A box of 25 silicon wafers hangs from a factory's overhead hoist by this part. Distances are from the wafer axis, with the door forward; heights are from the load port's datum.

- Hoist: grips under a plate 142 mm square, 329 high, corners cut by 14, and centres in a 45 degree cone 44 mm wide.
- Edge notches, 90 degrees, 5 deep: front 50 left, centre, 30 right; left centre, 30 forward; rear centre, 50 right; right centre.
- Centring grooves under the plate, V-shaped, 11.7 wide and 4.4 deep, pointing at the axis: one forward, 50 to 63 out; one 120 degrees to each side of it, from 62 out to the edge.
- Roof: 306 high at the axis, falling 1.5 degrees rearward, with a step up of 1.5 from 50 to 58 forward. Two rails, open to the rear, have lips 99 to 106 to each side, 312.2 to 313 high underneath, and a stop 52 forward. The stop's hood reaches back over the feet to 47 forward, 55 to 96 to each side, about 312.3 high underneath.
- Two roof catches, 8 high, face forward 46 behind the axis, 17.1 to 20.6 to each side.
- Load: 170 N upward. It comes off by hand.
- Washed at 60 °C.
- 100,000 a year.

The part must carry 170 N from the hoist to the rails, yet slide off by hand. It is injection moulded in polycarbonate, which is tough and stands the 60 °C wash. Slides form the room between plate and feet.

The plate is 3 to 3.5 mm thick inside an upright rim 8 mm high, so it is stiff without a thick section. Two legs reach 50 mm from the centre line and leave 20 mm under each side edge for the hoist. Ribbed feet reach out from them under the rail lips. Each foot takes 85 N about 49 mm outside its leg: 85 x 0.049 = 4.2 N m. That would bend the legs inward, so six braces tie them together, arched to pass over the catches.

The feet slide in as far as the stop. Two tabs, 2 mm thick, then snap past the catches with 1.6 mm barbs. Their ends reach out behind the catches, where fingers can pinch them free. Three V grooves run under the plate.

The front 6 mm of each foot's top is cut down to 312 high, from 54 mm off the centre line outward. It passes under the stop's hood, 312.3 high underneath, with about 0.3 mm to spare. Without the cut, the feet's front edges would stand up to 312.9 high and strike the hood 5 mm early, and the tabs would not latch.

The model, in CadQuery:

```python
"""Robotic flange. Heights are from the door's centre, 166.5 above the load port's datum; x points to the door."""

from math import radians, tan
import cadquery as cq

HEIGHT = 336.8
MID = 166.3  # the door's centre over the floor
RIB = 2.5
DRAFT = 0.6
ROOF_Z, ROOF_SLOPE = 144.5, 1.5  # outside, at the frame
ROOF_STEP_X, ROOF_STEP = (50, 58), 1.5
IN_ROOF = 134
FRAME_X = 138
RAIL_X = (56, -19)
RAIL_Y = 106
STOP_X, STOP_Y = (55.5, 47), (55, 96)  # the roof's stop, with its hood over the feet
FOOT_Z = 141.5
FOOT_T = 4
FLANGE_CATCH_X = -46
FLANGE_CATCH_Y = 17
FLANGE, FLANGE_CORNER, FLANGE_RIM, FLANGE_T, NOTCH = 142, 14, 8, 3.5, 5
FLANGE_Z = HEIGHT - MID - FLANGE_RIM
NOTCHES = {0: (-30, 0, 50), 90: (-30, 0), 180: (0, 50), 270: (0,)}  # side: places along it
CONE_R, CONE_H, FLANGE_PAD, FLANGE_DIMPLES = 22, 14, 64, [(29, 15), (38, 0)]
RIDGES = [(0, 50, 63), (120, 62, 88), (-120, 62, 88)]  # direction, from and to radius
LEG_X, LEG_Y = (-43, 52), (46.5, 50.5)
BRACE_X, BRACE_Z, FOOT_RIB_X = (-26, -14, 0, 14, 28, 42), (144, 147), range(-14, 43, 7)
TAB_X, TAB_Z, TAB_T, TAB_BARB = -62, (156, 139), 2, 1.6


def span(middle, size):
    return middle - size / 2, middle + size / 2


def roof_z(x):
    return ROOF_Z - (FRAME_X - x) * tan(radians(ROOF_SLOPE)) - ROOF_STEP * (x < ROOF_STEP_X[1])


def stand(wire, z, taper):
    """Stands a drafted form with sharp corners on a flat wire, over a span of z."""
    far = wire.offset2D(-abs(z[1] - z[0]) * tan(radians(taper)), "intersection")[0]
    return cq.Solid.makeLoft([wire.moved(cq.Location((0, 0, z[0]))), far.moved(cq.Location((0, 0, z[1])))])


def pad(x, y, z, r=0):
    """A rectangular pad or pocket over three spans, drafted downward from the top."""
    base = cq.Sketch().rect(x[1] - x[0], y[1] - y[0])
    if r:
        base = base.vertices().fillet(r).reset()
    plane = cq.Plane((sum(x) / 2, sum(y) / 2, z[0]), (1, 0, 0), (0, 0, -1))
    return cq.Workplane(plane).placeSketch(base).extrude(z[0] - z[1], taper=DRAFT)


def peg(x, y, z, d, taper=DRAFT):
    """A round hole over a span of z."""
    height = abs(z[1] - z[0])
    return cq.Solid.makeCone(d / 2, d / 2 - height * tan(radians(taper)), height,
                             cq.Vector(x, y, z[0]), cq.Vector(0, 0, z[1] - z[0]))


def ridge(points, angle, start, stop, r):
    """A radial ridge or groove with a rounded crest."""
    return (
        cq.Workplane("YZ", origin=(start, 0, 0))
        .polyline(points).close().extrude(stop - start)
        .edges(">Z").fillet(r)
        .rotate((0, 0, 0), (0, 0, 1), angle)
    )


def roof():
    """The shell's outer form under the flange."""
    low, high = ROOF_STEP_X
    return (
        cq.Workplane("XZ", origin=(0, FLANGE, 0))
        .polyline([(-FLANGE, 0), (FLANGE, 0), (FLANGE, roof_z(FLANGE)), (high, roof_z(high)),
                   (low, roof_z(low)), (-FLANGE, roof_z(-FLANGE))])
        .close().extrude(2 * FLANGE)
        .edges(cq.selectors.BoxSelector((low - 1, -1, IN_ROOF), (high + 1, 1, ROOF_Z))).fillet(20)
    )


def flange_outline(inset=0):
    places = [cq.Location((0, 0, 0), (0, 0, 1), a) * cq.Location((FLANGE / 2, v, 0))
              for a, along in NOTCHES.items() for v in along]
    return (
        cq.Sketch()
        .rect(FLANGE - 2 * inset, FLANGE - 2 * inset)
        .vertices().chamfer(FLANGE_CORNER - 0.6 * inset).reset()
        .push(places).regularPolygon(NOTCH + 1.4 * inset, 4, mode="s").reset()
    )


def tab_room():
    """The room that parts the flange's tabs from its plate."""
    length = FLANGE + BRACE_X[0] - 1.3
    spread = 2 * length * tan(radians(DRAFT))
    return (
        cq.Workplane("YZ", origin=(-FLANGE, 0, (TAB_Z[0] + FLANGE_Z) / 2))
        .rect(2 * FLANGE_CATCH_Y + 6 + spread, FLANGE_Z - TAB_Z[0] + spread)
        .extrude(length, taper=DRAFT)
    )


top, floor = FLANGE_Z + FLANGE_RIM, FLANGE_Z + FLANGE_T
form = cq.Workplane("XY", origin=(0, 0, FLANGE_Z)).placeSketch(flange_outline()).extrude(FLANGE_RIM, taper=1)
flange = form.cut(stand(flange_outline(RIB).faces().val().outerWire(), (floor, floor + FLANGE_RIM), -1))
for angle, start, stop in RIDGES:  # hollow ridges over three centring grooves
    flange = flange.union(ridge([(-8, floor - 1), (8, floor - 1), (0, top + 0.5)], angle, start - RIB, stop + RIB, 4))
for angle, start, stop in RIDGES:
    flange = flange.cut(ridge([(-7, FLANGE_Z - 1), (7, FLANGE_Z - 1), (0, FLANGE_Z + 5)], angle, start, stop, 2))
flange = flange.intersect(form)
flange = flange.cut(pad(span(0, FLANGE_PAD), span(0, FLANGE_PAD), (floor + 1, floor - 0.5), r=3))

mouth, tip = floor + 1, floor + 1 - CONE_H
flange = flange.union(
    cq.Workplane("XZ")
    .polyline([(0, tip - 3), (CONE_R - CONE_H + 1.5, tip - 3), (CONE_R + 1.5, FLANGE_Z + 1.5),
               (CONE_R + 1, mouth), (0, mouth)])
    .close().revolve(360, (0, 0, 0), (0, 1, 0))
)
for x, y in FLANGE_DIMPLES:
    flange = flange.cut(peg(x, y, (floor, floor - 1.2), 2.5))

# legs and feet, trimmed to the roof
legs = (
    cq.Workplane("YZ", origin=(-FLANGE, 0, 0))
    .polyline([(LEG_Y[0] + 0.1, IN_ROOF), (LEG_Y[1] - 0.5, IN_ROOF), (LEG_Y[1], FLANGE_Z), (LEG_Y[0] - 0.3, FLANGE_Z)])
    .close().extrude(2 * FLANGE)
    .intersect(pad(LEG_X, (0, FLANGE), (FLANGE_Z, IN_ROOF)))
)
legs = legs.union(
    cq.Workplane("XZ", origin=(0, LEG_Y[0] + 1, 0))
    .polyline([(RAIL_X[1], FOOT_Z + 1.2), (LEG_X[1], FOOT_Z + 0.5), (LEG_X[1], FOOT_Z + FOOT_T + 1),
               (RAIL_X[1], FOOT_Z + FOOT_T + 1.7)])
    .close().extrude(LEG_Y[0] + 1 - RAIL_Y, taper=1)
)
# the feet's front edges are lowered to pass under the stop's hood; open outward, for the slide
legs = legs.cut(pad((STOP_X[1] - 1, STOP_X[0]), (STOP_Y[0] - 1, RAIL_Y + 1), (FOOT_Z + FOOT_T + 2, FOOT_Z + FOOT_T)))
# braces from leg to leg, arched over the catches' way, carry the feet's bending across
arch = (
    cq.Workplane("YZ", origin=(-FLANGE, 0, 0))
    .polyline([(-2, 0), (-2, BRACE_Z[1]), (FLANGE_CATCH_Y + 8, BRACE_Z[1]), (LEG_Y[0], BRACE_Z[0] - 1)])
    .close().extrude(2 * FLANGE)
    .edges(cq.selectors.NearestToPointSelector((0, FLANGE_CATCH_Y + 8, BRACE_Z[1]))).fillet(20)
)
for x in BRACE_X:
    legs = legs.union(pad(span(x, 3), (-1, LEG_Y[0] + 1), (FLANGE_Z, BRACE_Z[0])).cut(arch))
for x in FOOT_RIB_X:
    legs = legs.union(pad(span(x, 3), (LEG_Y[0] + 1, RAIL_Y - 1), (FOOT_Z + 2.5, IN_ROOF)))
legs = legs.union(pad((RAIL_X[1] + 2, ROOF_STEP_X[0] - 4), (RAIL_Y - RIB, RAIL_Y - 0.3), (FOOT_Z + 2.5, IN_ROOF)))

# two barbed tabs reach rearward, and are pinched together to let go
x, y, root = FLANGE_CATCH_X, FLANGE_CATCH_Y, BRACE_X[0]
legs = legs.union(pad(span(root, 3), (-1, y), (FLANGE_Z, TAB_Z[1])))
tab = cq.Wire.makePolygon(
    [cq.Vector(u, v, 0) for u, v in [
        (TAB_X, y), (TAB_X, y - TAB_T), (root, y - TAB_T), (root, y),
        (x + 6, y), (x + 1, y + TAB_BARB), (x, y + TAB_BARB), (x, y)]],
    close=True,
)
legs = legs.union(stand(tab, TAB_Z, DRAFT))
legs = legs.cut(roof()).mirror("XZ", union=True)

flange = flange.union(legs).cut(peg(0, 0, (mouth, tip), 2 * CONE_R, 45)).cut(tab_room())

result = flange
```
